A small camera on a robot's turret tilts on a servo. The servo turns with the camera; its horn stands still and needs a support from the turret's sheet hood. Datum: the hood's top, below the tilt axis, in the plane of the horn's face.
- Horn: axis 31 mm up, three M3 threads on 20 mm, a hollow middle for the lead. A hub cap, 40 mm across, is clamped on the far side by the same screws.
- Camera case: ends 1 mm behind the horn's face, and sweeps past it.
- Hood: 1.5 mm sheet. Two screw holes 28 mm apart, parallel to the face, centred 11 mm out from it. Between them the 3 mm lead comes up through a grommet, 16 mm across and 2 mm high.
- Tilt torque 1 N m, peak 2.
- No lead may show. Rain, knocks.
- 60 a year.

The lead must turn a corner inside the post, from the hood up to the tilt axis. Printed in PA12 powder, the channel costs nothing extra and no mould is needed for 60 a year. Paint closes the surface.

The upright is 17 mm thick and 40 mm wide, with a round top that matches the hub cap. A channel of 7 × 12 mm rises inside it, and a 7 mm hole leads from there into the horn. Three clearance holes run right through, so that the screws clamp cap, post and horn together.

The foot is 37 × 22 mm. Thread-forming screws from under the hood bite into two 2.3 mm holes, 13 mm deep. At 28 mm spacing the peak torque, which rocks the foot, loads them with about 70 N. A shallow recess of 17 mm clears the grommet.

The post has no seal of its own. Through bare joints, rain would creep under the foot and between post and horn, and run past the lead into the turret. Both are therefore bedded in neutral-curing silicone when the post is fitted. The foot gets it over its whole face, since the hood's screw holes open into the turret too; beside the grommet's recess that face is still 2.5 mm wide. The horn gets a ring round the 7 mm hole, on the 4.8 mm inside the screws, so that none reaches the camera case, which turns 1 mm behind. What squeezes out is wiped off, and a post that has been taken off needs fresh silicone.

The part in FreeCAD (millimetres):

```python
"""Camera post. z = 0 is the hood's top; the datum lies at x = 18, y = -25, and the post stands out from it toward -y.

At fitting, silicone goes under the whole foot, and on the horn's face in a ring round the 7 mm hole, inside the screws.
"""

import math
import FreeCAD as App
import Part
from FreeCAD import Vector

CLEAR = {3: 3.4, 4: 4.5, 5: 5.5, 6: 6.6, 8: 9, 10: 11}
TAPPING_PILOT = 2.3
MAST_CAMERA = (78, 48, 48)
MAST_AXIS = (18, 31)
MAST_SCREWS = 28
MAST_POST = (40, 17)
HORN_PCD = 20


def polar(radius, angle, centre=(0, 0)):
    return centre[0] + radius * math.cos(math.radians(angle)), centre[1] + radius * math.sin(math.radians(angle))


def ring(pcd, count, start=0, centre=(0, 0)):
    return [polar(pcd / 2, start + k * 360 / count, centre) for k in range(count)]


def at(points):
    return [App.Placement(Vector(x, y, 0), App.Rotation()) for x, y in points]


def plate(length, width, height, r, centre):
    """A block on z = 0 with rounded upright edges."""
    box = Part.makeBox(length, width, height, Vector(centre[0] - length / 2, centre[1] - width / 2, 0))
    upright = [e for e in box.Edges if e.BoundBox.ZLength > height / 2]
    return box.makeFillet(r, upright)


def nosed(radius, *points):
    """A round end about the origin, with tangents to the first and the last of the points."""
    first, last = [polar(radius, math.degrees(math.atan2(p[1], p[0]) + side * math.acos(radius / math.hypot(*p)))) for p, side in ((points[0], -1), (points[-1], 1))]
    ends = [Vector(px, 0, pz) for px, pz in (first, *points, last)]
    edges = [Part.LineSegment(a, b).toShape() for a, b in zip(ends, ends[1:])]
    edges.append(Part.Arc(ends[-1], Vector(0, 0, radius), ends[0]).toShape())
    return Part.Face(Part.Wire(edges))


def holes(shape, places, d, depth):
    """Cuts holes that run from the places along their z."""
    for place in places:
        hole = Part.makeCylinder(d / 2, depth)
        hole.Placement = place
        shape = shape.cut(hole)
    return shape.removeSplitter()


POST_IN = MAST_CAMERA[1] / 2 + 1
POST_AT = (MAST_AXIS[0], -POST_IN - 11)
TILT = App.Placement(
    Vector(MAST_AXIS[0], -POST_IN, MAST_AXIS[1]),
    App.Rotation(Vector(0, 0, 1), Vector(-1, 0, 0), Vector(0, -1, 0), "ZXY"),
)  # z = 0 is the post's inside

(x, z), (width, depth) = MAST_AXIS, MAST_POST
foot = plate(width - 3, 22, 6, 3, POST_AT)
upright = nosed(width / 2, (1.5 - width / 2, -z), (width / 2 - 1.5, -z)).translated(Vector(x, -POST_IN, z))
post = foot.fuse(upright.extrude(Vector(0, -depth, 0))).removeSplitter()
post = post.cut(plate(7, 12, z + 3.5, 3, (x, -POST_IN - depth / 2))).removeSplitter()  # way for the lead
post = holes(post, [TILT], 7, 6)
post = holes(post, at([POST_AT]), 17, 2.5)
post = holes(post, at(ring(MAST_SCREWS, 2, 0, POST_AT)), TAPPING_PILOT, 13)
post = holes(post, [TILT * p for p in at(ring(HORN_PCD, 3))], CLEAR[3], depth)

result = post
Part.show(result)
```
